This piece joins a walking toy's hind leg to its crank and keeps the leg upright. Two per toy, 200,000 a year, one shape for both sides.

Depths are from the toy's middle plane.
- Crank pin: 5 mm across, from 11.1 to 21.2, circling at 3 mm radius.
- Guide post: 4.4 mm across, 14 mm above the crank axis. At its end, depth 11.6, sits a 7.5 mm washer head.
- Torso wall: inner face at 15.3, with a 15.2 mm window round the crank axis.
- A link, 1.6 thick with a 7.4 mm eye, turns about the pin's axis between 11.3 and 12.9.
- The leg has an 8.5 mm bore ending at 24.9, with a slot 2.9 wide and 2.3 deep that points to the post. A 2.2 mm screw from inside seats at 23.4.
- Load: the floor pushes up with 55 N at depth 33.

The push stands 19 mm outside the plate's middle, so 55 × 19 = 1.0 N m tries to tip the leg. The crank pin shouldn't carry that. A pad on the fork bears under the washer head, and two wings, 18 mm across, bear on the torso wall; each has 0.2 mm of play. With the pin at its highest they are about 10 mm apart and take 105 N each.

The plate is 2.1 mm thick. Just above the leg's seat it carries up to 0.9 N m, with the pin at its lowest: 900 / (18 × 2.1² / 6) = 68 MPa. That is about acetal's yield, so a press test must decide. Acetal also suits the sliding contacts.

The fork's slot is 4.7 mm wide and long enough for the post to stand 11 to 17 mm from the pin. A 7.2 mm boss carries the link. On the other side an 8.4 mm spigot passes through the window, and two keys on its end turn the leg, so the screw only holds it on.

The part in OpenSCAD (millimetres):

```openscad
/*
Slider. Its eye hangs on the crank pin, and its fork runs on the torso's guide post.

Z is the crank pin's axis and points outward; Z = 0 is the plate's inner face, at depth 13. X points to the guide post.
*/

$fn = 96;

RIB_DRAFT = 0.6;
FIT = 0.1;
RUN = 0.2;
LEAD = 0.4;
CLEAR_D = 2.4;
BOSS_D = 4.4;
THROW = 3;
GUIDE = 14;
LINK_W = [11.3, 12.9];
SLIDER_W = [13, 15.1];
HIP_SEAT = 23.4;
SLIDER_END = 24.9;
CRANK_PIN_D = 5.2;
EYE_R = 4.3;
DOG_W = 2.8;
DOG_H = 2.2;
HIP_DOG_D = 7.4;
FORK_HALF_W = 9;
WING_FROM = 1.2;
FORK_TIP = 4.4;
FORK_OVER = 1.2;
FORK_BEVEL = [3, 1.5];
FORK_PAD = [[5.6, 2.4], [9.4, 7]];
GUIDE_END = 11.6;
LINK_BOSS_D = 7.2;
LINK_EYE_R = 4.9;
FORK_ROUND = 1.5;
eps = 0.01;

reach = GUIDE + THROW + FORK_OVER;
thick = SLIDER_W[1] - SLIDER_W[0];
end = SLIDER_END - SLIDER_W[0];
edge = [[-EYE_R / 2, EYE_R], [WING_FROM, FORK_HALF_W], [GUIDE / 2, FORK_HALF_W], [reach, FORK_TIP]];
boss_end = LINK_W[0] - SLIDER_W[0];
pad_end = GUIDE_END + RUN - SLIDER_W[0];

// Half an outline, mirrored across X and closed.
function outline(half) = concat(
    [for (p = half) [p[0], -p[1]]],
    [for (i = [len(half) - 1 : -1 : 0]) half[i]]
);

// A hole along Z, d across at its bottom, with a chamfer at its mouth.
module bore(d, mouth, bottom, draft = RIB_DRAFT, lead = LEAD) {
    wide = d + 2 * (bottom - mouth) * tan(draft);
    rotate_extrude()
        polygon([
            [0, mouth - FIT / 2],
            [wide / 2 + lead + FIT / 2, mouth - FIT / 2],
            [wide / 2, mouth + lead],
            [d / 2, bottom],
            [0, bottom]
        ]);
}

// Two keys on the end of a hub, either side of its screw.
module dogs(d, start) {
    translate([0, 0, start - eps])
        linear_extrude(DOG_H + eps)
            difference() {
                intersection() {
                    square([d + 2, DOG_W], center = true);
                    circle(d = d);
                }
                circle(d = CLEAR_D + 0.6);
            }
}

module plate() {
    // The fork's corners are round; those at the eye stay sharp.
    hull() {
        offset(r = FORK_ROUND) offset(delta = -FORK_ROUND) polygon(outline(edge));
        polygon(outline([edge[0], [0, EYE_R]]));
    }
    circle(LINK_EYE_R);
}

module pads() {
    intersection() {
        plate();
        polygon(outline(concat(FORK_PAD, [[reach + 1, FORK_PAD[1][1]]])));
    }
}

module guide_slot() {
    linear_extrude(4 * thick, center = true)
        hull()
            for (x = [0, reach])
                translate([GUIDE - THROW - 0.3 + x, 0])
                    circle(d = BOSS_D + RUN + FIT);
}

// clears the torso wall, which curves inward above the guide post
module fork_bevel() {
    rotate([90, 0, 0])
        linear_extrude(2 * FORK_HALF_W, center = true)
            polygon([
                [reach - FORK_BEVEL[0], thick],
                [reach + FIT, thick - FORK_BEVEL[1]],
                [reach + FIT, thick + eps],
                [reach - FORK_BEVEL[0], thick + eps]
            ]);
}

difference() {
    union() {
        linear_extrude(thick) plate();
        translate([0, 0, pad_end]) linear_extrude(eps - pad_end) pads();

        // hub, with its dogs
        cylinder(h = end, r1 = EYE_R - RUN / 2 + end * tan(RIB_DRAFT), r2 = EYE_R - RUN / 2);
        dogs(HIP_DOG_D, end);

        // boss toward the link
        translate([0, 0, boss_end]) cylinder(h = eps - boss_end, d = LINK_BOSS_D);
    }
    guide_slot();
    fork_bevel();
    bore(CRANK_PIN_D, boss_end, HIP_SEAT - SLIDER_W[0], lead = LEAD - FIT);
    cylinder(h = end + 1, d = CLEAR_D);
}
```
